A spraying drone stands on two landing legs, each with a skid and two struts. Design one leg. It lies in a plane that leans 26 degrees from upright; y runs fore and aft, h up in that plane from the skid's axis.

- Two hub sockets, bore 19.2 mm, have axes through y = ±78 at h = 402.7, spreading downward at 23 degrees. Each is open from 12 to 50 mm down its axis. A level M4 bolt crosses it at 23 mm.
- Clamps for a crosspiece grip the struts at h = 171, y = ±176, on a 19.05 mm round, each with a 3 mm pin square to the plane.
- In a 3 g landing the ground pushes up with 560 N, and the crosspiece down with 345 N. Sideways these act 156 and 81 mm outside the sockets' mouths. The skid may slide.
- At least 300 mm of skid touches the ground.
- 600 a year, for wet fields.

One bent tube makes both struts and the skid, with no joint near the ground to work loose. The clamps ask for a 19.05 mm round, which is standard 3/4 inch tube; I choose 6061 with a 1.5 mm wall.

With a sliding skid, the moment at the sockets' mouths is 560 x 0.156 - 345 x 0.081 = 59 N m, or about 30 per strut. The tube's section modulus is 337 mm³, so the stress is 88 MPa, well below the yield of T6.

The two bends have a 40 mm radius, which leaves a straight skid of about 377 mm. On that radius the outer wall stretches by about 9.5 / 40 = 24 %, more than T6 can bear. So the tube is bent in the softer T4 state and aged to T6 afterwards.

The ends are plain and stop on the sockets' floors. Cross holes of 4.5 mm for the bolts and 3 mm for the pins fix height and roll.

Two 4 mm holes at y = ±180, near the ends of the straight, drain the skid. Without them, water that gets in past the bolts and the slotted pins can stand as high as the pins, about 0.16 litres, and may split the tube in a frost. They point straight down as the leg stands, 26 degrees off its plane, so they open at the lowest line of the bore. They are drilled after bending. Mud can block them, so they are poked clear when the drone is washed.

The part in build123d (millimetres):

```python
"""Leg."""

import math
from collections import namedtuple
from build123d import *

SKID_DROP = 388
LEG_D, LEG_WALL = 19.05, 1.5  # 3/4 inch tube
CLEAR = {3: 3.4, 4: 4.5, 5: 5.5, 6: 6.6}
PLATE_T = 3.04
PLATE_GAP = 46
FLOOR = -PLATE_GAP / 2
BELLY = FLOOR - PLATE_T
LEG_LEAN, LEG_SPLAY, LEG_BEND_R, LEG_TOP_Y = 26, 23, 40, 78
LEG_H = (SKID_DROP + BELLY) / math.cos(math.radians(LEG_LEAN))  # in the leg's plane, skid to hub
LEG_CORNER_Y = LEG_TOP_Y + LEG_H * math.tan(math.radians(LEG_SPLAY))
STRUT = Vector(math.sin(math.radians(LEG_LEAN)), math.tan(math.radians(LEG_SPLAY)), -math.cos(math.radians(LEG_LEAN))).normalized()
STRUT_HEADING = math.degrees(math.atan2(STRUT.Y, STRUT.X))
SOCKET_FLOOR = 12
SOCKET_BOLT = 23
RAIL_Z = -234
RAIL_H = (SKID_DROP + RAIL_Z) / math.cos(math.radians(LEG_LEAN))
TEE_Y = LEG_CORNER_Y - RAIL_H * math.tan(math.radians(LEG_SPLAY))
TEE_PIN_D = 3
DRAIN_Y, DRAIN_D = 180, 4  # near each end of the skid's straight


def cos(a):
    return math.cos(math.radians(a))


def sin(a):
    return math.sin(math.radians(a))


def polar(r, a):
    return r * cos(a), r * sin(a)


ON_BASE = (Align.CENTER, Align.CENTER, Align.MIN)
Bore = namedtuple("Bore", "at along d depth tap thread", defaults=(0, 0))


def rod(at, along, d, length, mode=Mode.ADD):
    with Locations(Plane(origin=at, z_dir=along)):
        Cylinder(d / 2, length, align=ON_BASE, mode=mode)


def drill(bores):
    for b in bores:
        rod(b.at, b.along, b.d, b.depth, Mode.SUBTRACT)
        if b.tap:
            rod(b.at, b.along, b.tap, b.thread, Mode.SUBTRACT)


def strut_point(side, s):
    """On a strut, s down from the hub's underside."""
    return 0, side * (LEG_TOP_Y + s * sin(LEG_SPLAY)), LEG_H - s * cos(LEG_SPLAY)


def leg_bores():
    """The cross bolts lie level, the tees' pins square to the leg's plane; the drains point straight down as the leg stands."""
    ways = [(Rot(0, LEG_LEAN, 0) * Pos(*polar(1, 90 + side * STRUT_HEADING))).position for side in (1, -1)]
    bolts = [Bore(tuple(Vector(strut_point(side, SOCKET_BOLT)) - way * LEG_D / 2), tuple(way), CLEAR[4], LEG_D + 2) for side, way in zip((1, -1), ways)]
    pins = [Bore((LEG_D / 2, side * TEE_Y, RAIL_H), (-1, 0, 0), TEE_PIN_D, LEG_D + 2) for side in (1, -1)]
    drains = [Bore((0, side * DRAIN_Y, 0), (-sin(LEG_LEAN), 0, -cos(LEG_LEAN)), DRAIN_D, LEG_D) for side in (1, -1)]
    return bolts + pins + drains


with BuildPart() as part:
    with BuildLine() as path:
        FilletPolyline(strut_point(-1, SOCKET_FLOOR), (0, -LEG_CORNER_Y, 0), (0, LEG_CORNER_Y, 0), strut_point(1, SOCKET_FLOOR), radius=LEG_BEND_R)
    with BuildSketch(Plane(origin=path.line @ 0, z_dir=path.line % 0)):
        Circle(LEG_D / 2)
        Circle(LEG_D / 2 - LEG_WALL, mode=Mode.SUBTRACT)
    sweep()
    drill(leg_bores())

result = part.part
```
